At each end of an outdoor robot, a folded lid skirt of 2 mm aluminium needs a flat top, on which an 8 mm plate carries a tower of up to 20 kg. Measured from the tower's axis, the skirt's outer top edge lies 82 mm towards the robot's end and 114 mm to each side, with its corners cut by 20 mm; it slopes at 45 degrees and stops 69 mm towards the robot's middle. Four posts below take M6 screws at (-57, ±92) and (49, ±60), four M6 screws rise into the tower at (-31, ±30) and (44, ±30), and cables pass a 52 mm opening on the axis. On a 20 degree slope the tower leans on the joint with about 20 N m; 300 a year.

The plate above and the posts below carry the tower, so this piece is clamped between them and works mostly in compression. A flat 3 mm blank of 5052 is enough. It is laser-cut with all its holes, welded to the skirt and powder coated with it.

The outline stays 1.5 mm inside the skirt's outer top edge. At half its thickness it then meets the inner face of the sloping sheet, and the weld fills the wedge that is left. The inner end is cut straight, level with the end of the skirt.

All eight screw holes are 6.6 mm, which gives the welded lid 0.3 mm of play a side on its posts. Accurate location is left to the thick plate. The cable opening is 52 mm, the same as above, so no edge stands out into the cables.

The part in OpenSCAD (millimetres):

```openscad
// Crown. x runs from the robot's middle towards its end, so the tower's axis stands at x = 196, y = 0; the underside lies at z = 0.

$fn = 96;

CLEAR_6 = 6.6;
SHEET = 3;
LID_TOP_EDGE = [278, 114, 20];
LID_SEAM = 127;
POSTS = [[139, -92], [139, 92], [245, -60], [245, 60]];
TOWER_X = 196;
TOWER_HOLE = 52;
TOWER_SCREWS = [for (x = [165, 240], y = [-30, 30]) [x, y]];

eps = 0.01;


// Holes through the sheet at the places.
module holes(places, d, depth) {
    for (p = places)
        translate([p[0], p[1], -eps])
            cylinder(d = d, h = depth + 2 * eps);
}


// Rounded at the outer corners, square at the seam.
module lid_plan(x, y, corner, radius) {
    start = LID_SEAM - 2 * radius;
    intersection() {
        offset(r = radius) offset(delta = -radius)
            polygon([
                [start, -y],
                [x - corner, -y],
                [x, corner - y],
                [x, y - corner],
                [x - corner, y],
                [start, y]
            ]);
        translate([LID_SEAM, -y - 1])
            square([x - LID_SEAM + 1, 2 * y + 2]);
    }
}


module crown() {
    x = LID_TOP_EDGE[0];
    y = LID_TOP_EDGE[1];
    corner = LID_TOP_EDGE[2];
    difference() {
        linear_extrude(SHEET)
            lid_plan(x - 1.5, y - 1.5, corner - 0.7, 5);
        holes(concat(POSTS, TOWER_SCREWS), CLEAR_6, SHEET);
        holes([[TOWER_X, 0]], TOWER_HOLE, SHEET);
    }
}

crown();
```
